We hang a quick-release clamp under the middle of a survey drone, and need the piece between clamp and frame. Take the underside of the frame plate as zero. The plate is 2.5 mm thick, with 3.4 mm holes on a 30 mm square; M3 by 8 screws come down through them. The clamp is 48 by 36 and 8 thick. Two M4 by 16 countersunk screws come up through it, on the centreline and 6.5 mm to either side. Its knob reaches 2.5 mm above the clamp's top face. The drone's belly lies 7.5 mm below zero, with an opening 40 mm square for your piece, and the knob must turn freely beneath it. Clamp and payload weigh about 1.1 kg, and a landing puts 3 g on them. Outdoor use; 120 a year.

The height comes first. The belly is 7.5 mm down and the knob stands 2.5 mm above the clamp, so anything under 10 mm would rub. At 12 mm the knob clears the belly by 2 mm.

The load is small, 1.1 × 9.81 × 3 = 32 N, so I keep metal only round the screws. A hub 22 mm across takes the two M4 threads, and four arms, 8 mm wide, run out to the M3 threads on the 30 mm square. The plan is 38 mm wide and passes the 40 mm opening. Fillets of 3.2 mm join arms and hub and suit an ordinary end mill.

It is milled from 6061-T6 in two set-ups and anodised. Every hole is tapped right through, so there are no blind threads to clear of chips. The M3 screws engage 5.5 mm and the M4 screws 8 mm, about two diameters each.

The model, in CadQuery:

```python
"""Payload mount. Here z = 0 is the face on the clamp, and the frame plate's underside, the brief's zero, is at z = 12; the drone's nose is toward -x."""

import math
import cadquery as cq

PAYLOAD_SQUARE, PAYLOAD_T, PAYLOAD_LOBE, PAYLOAD_HUB, CLAMP_SCREWS = 30, 12, 4, 11, [(0, 6.5), (0, -6.5)]
CORNERS = [(-1, 1), (-1, -1), (1, -1), (1, 1)]  # front right, front left, rear left, rear right
PAYLOAD_HOLES = [(sx * PAYLOAD_SQUARE / 2, sy * PAYLOAD_SQUARE / 2) for sx, sy in CORNERS]


def is_hub_corner(edge):
    c = edge.Center()
    return math.hypot(c.x, c.y) < PAYLOAD_HUB + 1 and min(abs(c.x), abs(c.y)) > 1


mount = cq.Workplane("XY").circle(PAYLOAD_HUB).extrude(PAYLOAD_T)
for turn in (45, -45):
    arm = (
        cq.Workplane("XY")
        .slot2D(PAYLOAD_SQUARE * math.sqrt(2) + 2 * PAYLOAD_LOBE, 2 * PAYLOAD_LOBE, turn)
        .extrude(PAYLOAD_T)
    )
    mount = mount.union(arm)

mount = (
    mount.edges("|Z").filter(is_hub_corner).fillet(3.2)
    .faces(">Z").workplane(origin=(0, 0, PAYLOAD_T))
    .pushPoints(CLAMP_SCREWS).hole(4)
    .faces(">Z").workplane(origin=(0, 0, PAYLOAD_T))
    .pushPoints(PAYLOAD_HOLES).hole(3)
)

result = mount
```
